Right-hand jaw of a sprue gripper for runners that lie to one side of the arm. Datum: the pivot's axis and the jaw's middle plane, jaw shut.
- Post 7.46 mm across, between plates 20 apart that end 7 above the pivot; the gripping face overhangs them. The mirrored partner pivots 12.5 away; the faces meet midway.
- Tail pin 3.96 mm across, 28 from the pivot, downward and 33.5° outward, between links 10.8 apart.
- Gripping face at least 35 wide and 25 long, reaching 24 or more to one side.
- The jaw opens 19°, clear of a fixed spacer 10 across, 6.25 inward and 11 down.
- A sensor's 3 mm feeler passes through the jaw in its middle plane, from 22 to 33 above the pivot.
- Torque up to 21 N m. Thin work 20 off the middle is pinched with 380 N.
- Runners may lie across the face. 10 million cycles.
- 3,000 a year.

The overhang rules this jaw: a pinch 20 mm off the middle twists the neck as well as bending it. 380 x 20 = 7.6 N m on a neck of about 8.3 x 6.5 mm gives some 100 MPa in shear. The corners under the pad are therefore rounded 1.2 mm, those along the rib 0.5 mm, and the neck's inner face is flush with the pad's.

Investment casting in 42CrMo4, hardened, forms the blends and the diamond teeth together. The pad is 40 x 28.2 mm, from 13 mm on one side to 27 mm on the other. A long rib backs its middle, and a cross rib 7 mm wide runs out to the far edge. A slot 4 x 13.5 mm passes the feeler, and a groove takes a 4 mm runner.

One weakness stays: thin work gripped only in the outer corner below the groove is estimated to exceed the fatigue limit at full pressure. It needs testing and a warning to users.

The part in CadQuery (millimetres):

```python
"""Wide jaw right."""

from math import asin, atan2, cos, hypot, radians, sin
import cadquery as cq

EDGE = 0.3  # lead-in of the bores
BODY_T = 25
PLATE_T = 2.5
PIVOT_X = 6.25
GAP = BODY_T - 2 * PLATE_T
POST_D = 7.5
TAIL_L, TAIL_ANGLE = 28, 33.5  # pivot to tail pin; outward from straight down when shut
PIN_D = 4
CROSS_W = 10.5
BOSS_D, BOSS_L, BOSS_PROUD, EYE_D = 10.5, GAP - 0.2, 0.1, 8.5
TAIL_ROOT_L = 8  # over this length the tail's inner flank widens to the whole boss, so that its thin wall has no notch
TAIL_INSIDE = (3.2, 2.4)  # from the tail's centre line to its inner edge, below that root and at the eye
PAD_ROOT, PAD_BACK, TOOTH_H, TOOTH_TIP, TOOTH_GAP = 10.5, -1.5, 0.8, 0.3, 0.1
PAD_FACE = TOOTH_H - PIVOT_X  # the tips of the teeth meet in the middle plane
PAD_CORE = (PAD_FACE + PAD_BACK) / 2
RIB_BACK, RIB_R, TERRACE_BACK, TERRACE_R = 0.2, 1.5, -1, 0.3
GROOVE_D, CAST_R, BLEND_R, HUB_BLEND_R = 4, 0.6, 0.5, 0.8
WIDE_NEAR, WIDE_FAR, WIDE_TIP, WIDE_R = -13, 27, 38.7, 3.5
WIDE_RIB_W, WIDE_RIB_TIP, WIDE_RAMP, WIDE_TERRACE_W, WIDE_TERRACE_TIP = 9, 37.3, 2, 12, 37.7
WIDE_NECK_W, WIDE_TAIL_WS, WIDE_KNEE, WIDE_GROOVE_Z = 6.5, (6.2, 6.2), 19.5, 17
NECK_BLEND_R = 1.2  # under the wide pad, whose overhang twists the neck
WIDE_PITCH, WIDE_ROW = 4, 1.6
CROSS_RIB_ZS, FEELER_ZS, FEELER_W = (22, 29), (21, 34.5), 4
KNUCKLE = (TAIL_L * sin(radians(TAIL_ANGLE)), -TAIL_L * cos(radians(TAIL_ANGLE)))
JAW_HUBS = [((0, 0), BOSS_D, BOSS_L, POST_D), (KNUCKLE, EYE_D, CROSS_W, PIN_D)]  # (x, z), outside, length, bore


def pyramid(base):
    """One tooth, from the corners (y, z) of its base."""
    reach = max(abs(y) for y, _ in base)
    root, tip = 1 - TOOTH_GAP / 2 / reach, TOOTH_TIP / 2 / reach
    return (
        cq.Workplane("YZ")
        .polyline([(y * root, z * root) for y, z in base]).close()
        .workplane(offset=-TOOTH_H)
        .polyline([(y * tip, z * tip) for y, z in base]).close()
        .loft(ruled=True)
    )


def pad_layer(near, far, tip, r, groove_z, x0, x1):
    """The pad from x0 to x1, with the cross groove that takes a thin runner."""
    groove = cq.Workplane("XZ").moveTo(-PIVOT_X, groove_z).circle(GROOVE_D / 2).extrude(far - near, both=True)
    return (
        cq.Workplane("XY", origin=(x0, near, PAD_ROOT))
        .box(x1 - x0, far - near, tip - PAD_ROOT, centered=False)
        .edges("|X").fillet(r)
        .faces(">X").edges().fillet(CAST_R)
        .cut(groove)
    )


def teeth(base, spots, room):
    """Teeth on the pad's face, trimmed to its edges, groove and slot."""
    tooth = pyramid(base).val()
    field = cq.Compound.makeCompound([tooth.moved(cq.Location((PAD_FACE, y, z))) for y, z in spots])
    return cq.Workplane(obj=field).intersect(room)


def rib(width, tip, back, edge):
    """A flat rib up the back of the pad, round at its end."""
    return (
        cq.Workplane("XY", origin=(PAD_CORE, 0, PAD_ROOT))
        .box(back - PAD_CORE, width, tip - PAD_ROOT, centered=(False, True, False))
        .edges("|X and >Z").fillet(RIB_R)
        .faces(">X").edges("not <Z").fillet(edge)
    )


def rib_section(plane, width, foot):
    """Across a rib that stands on a face at foot, rounded on top and blended at its root; the plane's X is the jaw's."""
    side = width / 2
    toe = side + BLEND_R
    return (
        plane.moveTo(PAD_CORE, 0)
        .lineTo(PAD_CORE, -toe)
        .lineTo(foot, -toe)
        .radiusArc((foot + BLEND_R, -side), BLEND_R)
        .lineTo(RIB_BACK - CAST_R, -side)
        .radiusArc((RIB_BACK, CAST_R - side), -CAST_R)
        .lineTo(RIB_BACK, 0)
        .mirrorX()
    )


def neck_side(knee, front):
    """The neck's back runs from the boss to the rib at the knee; its inner face meets the pad at front."""
    boss = BOSS_D / 2 - BOSS_PROUD
    lean = asin(boss / hypot(RIB_BACK, knee)) - atan2(RIB_BACK, knee)
    return (
        cq.Workplane("XZ")
        .polyline([(-boss, 0), (boss * cos(lean), boss * sin(lean)), (RIB_BACK, knee), (PAD_CORE, knee), (front, PAD_ROOT)])
        .close()
    )


def neck_blends():
    """Rounds the inside corners between the wide jaw's neck and its pad: along the long rib, and under the pad's edge."""
    neck, side, foot = WIDE_NECK_W / 2, WIDE_RIB_W / 2, PAD_ROOT - NECK_BLEND_R
    under = (
        cq.Workplane("XY")
        .pushPoints([(0, s * (neck + side), PAD_ROOT / 2) for s in (-1, 1)])
        .box(2 * PIVOT_X, WIDE_RIB_W, PAD_ROOT)
        .edges("|X").fillet(NECK_BLEND_R)
    )
    return (
        cq.Workplane("XY", origin=(0, 0, foot))
        .moveTo(PAD_FACE, 0)
        .lineTo(PAD_FACE, -side)
        .lineTo(RIB_BACK - CAST_R, -side)
        .radiusArc((RIB_BACK, CAST_R - side), -CAST_R)
        .lineTo(RIB_BACK, -neck - BLEND_R)
        .radiusArc((RIB_BACK + BLEND_R, -neck), BLEND_R)
        .lineTo(RIB_BACK + BLEND_R, 0)
        .mirrorX()
        .extrude(WIDE_KNEE - foot)
        .cut(under)
        .intersect(neck_side(WIDE_KNEE, PAD_FACE).extrude(WIDE_RIB_W, both=True))
    )


def lever(neck_w, tail_ws, knee, front):
    """Tail, neck, boss and eye, blended and bored."""
    boss, eye = BOSS_D / 2 - BOSS_PROUD, EYE_D / 2 - BOSS_PROUD
    neck = (
        neck_side(knee, front)
        .extrude(neck_w / 2, both=True)
        .edges(cq.selectors.LengthNthSelector(-1)).fillet(CAST_R)
    )

    sections = []
    for along, inner in zip((0, TAIL_ROOT_L, TAIL_L), (boss, *TAIL_INSIDE)):
        outer, width = (start + (end - start) * along / TAIL_L for start, end in ((boss, eye), tail_ws))
        section = cq.Sketch().rect(outer + inner, width).vertices().fillet(CAST_R)
        sections.append(section.moved(cq.Location(((outer - inner) / 2, 0, -along))))
    angle = radians(TAIL_ANGLE)
    tail_plane = cq.Plane(origin=(0, 0, 0), xDir=(cos(angle), 0, sin(angle)), normal=(-sin(angle), 0, cos(angle)))
    arm = cq.Workplane(tail_plane).placeSketch(*sections).loft(ruled=True).union(neck)

    for (x, z), outside, length, bore in JAW_HUBS:

        def hub_root(edge):
            """The edges at which tail and neck meet a hub."""
            return all(abs(hypot(p.x - x, p.z - z) - outside / 2) < 0.001 and abs(p.y) < length / 2 - EDGE
                       for p in edge.positions([0, 0.5, 1]))

        hub = cq.Workplane("XZ", origin=(x, 0, z)).cylinder(length, outside / 2)
        arm = arm.union(hub).edges().filter(hub_root).fillet(HUB_BLEND_R)
        for plane, y in (("XZ", -length / 2), ("ZX", length / 2)):
            arm = (
                arm.copyWorkplane(cq.Workplane(plane, origin=(x, y, z)))
                .cskHole(bore, bore + 2 * EDGE, 90, depth=length / 2)
            )
    return arm


def make_wide_jaw_right():
    pad = (WIDE_NEAR, WIDE_FAR, WIDE_TIP, WIDE_R, WIDE_GROOVE_Z)
    y, z = WIDE_PITCH / 2, WIDE_ROW
    rows = [(k, PAD_ROOT + (k + 0.5) * z) for k in range(int((WIDE_TIP - PAD_ROOT) / z))]
    spots = [(WIDE_NEAR + j * y, row) for k, row in rows for j in range(k % 2, round((WIDE_FAR - WIDE_NEAR) / y) + 1, 2) if abs(row - WIDE_GROOVE_Z) > z]
    # room for the feeler of a part-present sensor
    feeler = (
        cq.Workplane("YZ")
        .moveTo(0, sum(FEELER_ZS) / 2)
        .slot2D(FEELER_ZS[1] - FEELER_ZS[0], FEELER_W, 90)
        .extrude(2 * PIVOT_X, both=True)
    )
    room = pad_layer(*pad, PAD_FACE - 2 * TOOTH_H, PAD_BACK).cut(feeler)
    # the long rib runs out in a ramp
    ramp = (
        cq.Workplane("XZ")
        .polyline([(RIB_BACK, WIDE_RIB_TIP - WIDE_RAMP), (RIB_BACK, WIDE_RIB_TIP), (TERRACE_BACK, WIDE_RIB_TIP)])
        .close()
        .extrude(WIDE_RIB_W, both=True)
    )
    upright = cq.Workplane("XY", origin=(0, 0, PAD_ROOT))
    across = cq.Workplane("XZ", origin=(0, 0, sum(CROSS_RIB_ZS) / 2))
    return (
        rib_section(upright, WIDE_RIB_W, TERRACE_BACK).extrude(WIDE_RIB_TIP - PAD_ROOT)
        .cut(ramp)
        .union(pad_layer(*pad, PAD_FACE, PAD_BACK))
        .union(rib(WIDE_TERRACE_W, WIDE_TERRACE_TIP, TERRACE_BACK, TERRACE_R))
        .union(rib_section(across, CROSS_RIB_ZS[1] - CROSS_RIB_ZS[0], PAD_BACK).extrude(-WIDE_FAR))
        .union(lever(WIDE_NECK_W, WIDE_TAIL_WS, WIDE_KNEE, PAD_FACE))
        .union(neck_blends())
        .cut(feeler)
        .union(teeth([(-y, 0), (0, -z), (y, 0), (0, z)], spots, room))
    )


result = make_wide_jaw_right()
```
